In the floor of a spun stainless basin there is a 124 mm hole, through which a fan blows air up round a heated spinning head. Rinse water and sugar run over the same floor. Please design the barrier that keeps them out of the hole.

Measure from the floor's upper face, on the hole's axis. The basin's wall is 220 mm across inside. A level switch stands in the wet area with its tip 10 mm up. Above the hole hangs a round cover, 146 mm across, whose lowest edge is 27.7 mm up; the air must escape under it. If the drain stops, the floor must hold at least 300 ml. The part is fixed to the 0.8 mm floor for good, and must leave no crevice for syrup. Loads are negligible. Yearly need: 300.

The barrier is an upright ring round the hole, welded to the floor all round so that syrup finds no gap. It is 304, like the basin, so the two weld readily, and both get their non-stick coat afterwards.

Turning it from solid would waste nearly all the metal. Flat bar of 15 x 1.5 mm, about 394 mm long, is rolled to a ring and its ends welded.

Its inside is 124 mm, flush with the hole, so it takes nothing from the air's way. Outside it is 127 mm, and the cover overhangs it by 9.5 mm all round, so drips land on the wet side.

The height balances water against air. At 15 mm the floor holds π/4 x (220² - 127²) x 15 = 380 ml, and 5 mm remain above the switch's tip, worth 127 ml while the pump stops. The cover's edge is still 12.7 mm higher than the ring.

The model, in CadQuery:

```python
"""Gutter hoop."""

import cadquery as cq

BASIN_HOLE, GUTTER = 124, (1.5, 15)  # the air comes up through a hoop, roofed by the coil cover; round it the floor holds 380 ml

thick, high = GUTTER
hoop = (
    cq.Workplane("XY")
    .circle(BASIN_HOLE / 2 + thick)
    .circle(BASIN_HOLE / 2)
    .extrude(high)
)

result = hoop
```
